Each end of a flooded thruster motor's central tube needs a bearing that runs in fresh or salt water without grease. The tube is nylon with an 8.0 mm bore, 36 mm long and shared by two such bearings; a 4.9 mm ground steel shaft turns in it at 3,000 rpm, and a rotating steel face 15 mm across runs 2.1 mm beyond the tube's end and presses towards it with up to 50 N. Plastics close on pressing and swell in water, together by as much as 0.06 mm on the bore. The yearly need is 360.

Acetal runs well on wet steel and swells little, and a bush this small is quickly turned from rod.

The body is 8.08 mm across, a press fit in the 8 mm seat, with a tapered lead to start it. The bore is 5.0 mm on a 4.9 mm shaft. If it closes by 0.06 mm, 0.04 mm of play remains.

A flange 15 mm across and 2 mm thick takes the thrust and leaves 0.1 mm to the turning face. Two crossed cuts, 1.5 mm wide and 0.5 mm deep, make four grooves that feed water across it. They leave about 127 mm² of bearing face, so 50 N gives 0.4 MPa, at 1.6 m/s on the mean radius. That load needs the water, and the thruster shouldn't run long in air.

The body is 7 mm long, so two of them leave 22 mm of the tube open between them.

The model, in build123d:

```python
"""Bush. z = 0 is the tube's end, and the body points down into the tube; its knurl isn't drawn. The flange lies between the tube's end and the turning steel face, and four grooves feed it with water."""

from build123d import *

SHAFT_D = 5
BUSH_D, BUSH_L, BUSH_PRESS, BUSH_FLANGE_D, BUSH_FLANGE_T = 8, 7, 0.08, 15, 2
WATER_GROOVE = (1.5, 0.5)  # width and depth, across the thrust face
DOWN = (Align.CENTER, Align.CENTER, Align.MAX)


def half_section(points):
    """The (radius, z) outline of a turned piece."""
    with BuildSketch(Plane.XZ) as section:
        Polygon(*points, align=None)
    return section.sketch


BUSH_OUTSIDE = [((BUSH_D + BUSH_PRESS) / 2 - 0.3, -BUSH_L), ((BUSH_D + BUSH_PRESS) / 2, 0.8 - BUSH_L), ((BUSH_D + BUSH_PRESS) / 2, 0), (BUSH_FLANGE_D / 2, 0), (BUSH_FLANGE_D / 2, BUSH_FLANGE_T)]

with BuildPart() as bush:
    revolve(half_section([(SHAFT_D / 2, -BUSH_L), *BUSH_OUTSIDE, (SHAFT_D / 2, BUSH_FLANGE_T)]), Axis.Z)
    with Locations(*[Pos(0, 0, BUSH_FLANGE_T) * Rot(0, 0, a) for a in (0, 90)]):
        Box(2 * BUSH_FLANGE_D, *WATER_GROOVE, align=DOWN, mode=Mode.SUBTRACT)

result = bush.part
```
